A serving robot's white torso needs a dark chest front that guests notice across a room and staff wipe down daily; ten are built a year. It lies on the torso's front, whose level sections are slightly squared ovals about the upright axis, with half width and half depth of 113 and 113 mm at 850 mm above the floor, 165 and 131 at 970, 196 and 140 at 1,140, and 173 and 115 at 1,232. A waist seal ends at 839 mm, a collar begins at 1,287 mm, and covers round the shoulders reach 76 mm forward of the axis.

Paint alone would need masking on a curved shell every time. A separate panel gives a clean edge, and can be painted before it goes on. It carries no load, so it only has to follow the torso closely.

I vacuum-form it in ABS over a pattern, which makes the inside the exact face, and then rout the outline. The panel is 1.8 mm thick on a 0.2 mm glue line, so its edge stands just 2 mm proud and hardly catches a cloth.

From the front it is 262 mm at its widest, at 1,135 mm height, and narrows toward the waist as the torso does. It starts at 842 mm, 3 mm above the seal, and its arched top at 1,246 mm leaves a white band under the collar. The upper corners are rounded to 98 mm and the lower ones to 45 mm, so no sharp corner can lift. At its sides it stays well ahead of the shoulder covers.

The part in CadQuery (millimetres):

```python
"""Chest panel."""

import math
from itertools import pairwise
import cadquery as cq

BOND = 0.2  # glue line, and the gap between shells that overlap
PAST_SEAM = 8  # the body that is cut away runs on this far behind the upright axis
WAIST_R = 113
TORSO_R = WAIST_R - BOND  # the torso's radius at the waist
TORSO_ROWS = [(0, z, 0, a, b, n) for z, a, b, n in [
    (765, TORSO_R, TORSO_R, 2), (850, TORSO_R, TORSO_R, 2), (905, 140, 123, 2.1), (970, 165, 131, 2.3), (1055, 186, 139, 2.5),
    (1140, 196, 140, 2.6), (1195, 190, 130, 2.6), (1232, 173, 115, 2.6), (1268, 143, 93, 2.6), (1297, 115, 71, 2.6)]]
PANEL_T = 1.8
PANEL_TOP, PANEL_BOTTOM, PANEL_HALF, PANEL_WIDEST = 1246, 842, 131, 1135
PANEL_ARCH_R, PANEL_SIDE_R, PANEL_UPPER_R, PANEL_LOWER_R = 300, 600, 98, 45


def evened(rows, count):
    """Rows at even steps, on curves that pass through the given ones and never overshoot them."""
    steps = [math.dist(a[:5], b[:5]) for a, b in pairwise(rows)]
    rates = [[(v - u) / h for u, v in zip(a, b)] for (a, b), h in zip(pairwise(rows), steps)]
    slopes = [rates[0], *([2 * p * q / (p + q) if p * q > 0 else 0 for p, q in zip(a, b)] for a, b in pairwise(rates)), rates[-1]]
    out = []
    for i in range(count):
        s, k = i * sum(steps) / (count - 1), 0
        while k < len(steps) - 1 and s > steps[k]:
            s, k = s - steps[k], k + 1
        t, h = s / steps[k], steps[k]
        out.append(tuple((1 + 2 * t) * (1 - t) ** 2 * a + t * (1 - t) ** 2 * h * p + t * t * (3 - 2 * t) * b + t * t * (t - 1) * h * q
                         for a, b, p, q in zip(rows[k], rows[k + 1], slopes[k], slopes[k + 1])))
    return out


def row_point(row, angle):
    """The point of a row's oval at that angle; the front half runs from 0 to 180."""
    x, z, tilt, a, b, n = row
    c, s = math.cos(math.radians(angle)), math.sin(math.radians(angle))
    k = (abs(c) ** n + abs(s) ** n) ** (-1 / n)
    return cq.Vector(x + a * k * c * math.cos(math.radians(tilt)), -b * k * s, z + a * k * c * math.sin(math.radians(tilt)))


def sculpted(rows, grow=0.0, past=0.0, count=26):
    """The front half of a body through its rows, moved outward by grow; past carries it on behind the upright axis."""
    rows, sections = evened(rows, count), []
    for k, row in enumerate(rows):
        before, after = rows[max(k - 1, 0)], rows[min(k + 1, count - 1)]
        square = cq.Vector(-math.sin(math.radians(row[2])), 0, math.cos(math.radians(row[2])))
        points = []
        for angle in range(0, 181, 10):
            normal = (row_point(row, angle + 1) - row_point(row, angle - 1)).cross(row_point(after, angle) - row_point(before, angle)).normalized()
            flat = normal - square * normal.dot(square)
            here = row_point(row, angle)
            flat = flat * math.copysign(1, flat.dot(here - cq.Vector(row[0], 0, row[1])))
            points.append(here + flat.normalized() * (grow / max(flat.Length, 0.45)))
        points[0].y = points[-1].y = 0
        parameters = list(range(19))
        if past:
            side = (points[0] - points[-1]).normalized() * (past / 25)
            points = [points[0] + side + cq.Vector(0, past, 0), *points, points[-1] - side + cq.Vector(0, past, 0)]
            parameters = [-0.5, *parameters, 18.5]
        curve = cq.Edge.makeSpline(points, parameters=parameters)
        sections.append(cq.Wire.assembleEdges([curve, cq.Edge.makeLine(points[-1], points[0])]))
    return cq.Workplane(obj=cq.Solid.makeLoft(sections))


def torso_body(grow=0.0, past=0.0):
    return sculpted(TORSO_ROWS, grow, past, 44)


def panel_outline():
    """The chest panel from the front: an arched top, and sides that close toward the waist."""
    outline = cq.Sketch().push([(0, PANEL_TOP - PANEL_ARCH_R)]).circle(PANEL_ARCH_R).reset()
    for side in (1, -1):
        centre = cq.Location(cq.Vector(side * (PANEL_HALF - PANEL_SIDE_R), PANEL_WIDEST, 0), cq.Vector(0, 0, 1), 90)
        outline = outline.push([centre]).circle(PANEL_SIDE_R, mode="i").reset()
    return (
        outline
        .push([(0, PANEL_BOTTOM + 300)]).rect(400, 600, mode="i").reset()
        .vertices(">Y").fillet(PANEL_UPPER_R).reset()
        .vertices("<Y").fillet(PANEL_LOWER_R).reset()
    )


def forward(outline):
    """An outline seen from the front, drawn out toward the viewer."""
    return cq.Workplane("XZ").placeSketch(outline).extrude(400)


result = (
    torso_body(BOND + PANEL_T)
    .intersect(forward(panel_outline()))
    .cut(torso_body(BOND, PAST_SEAM))
)
```
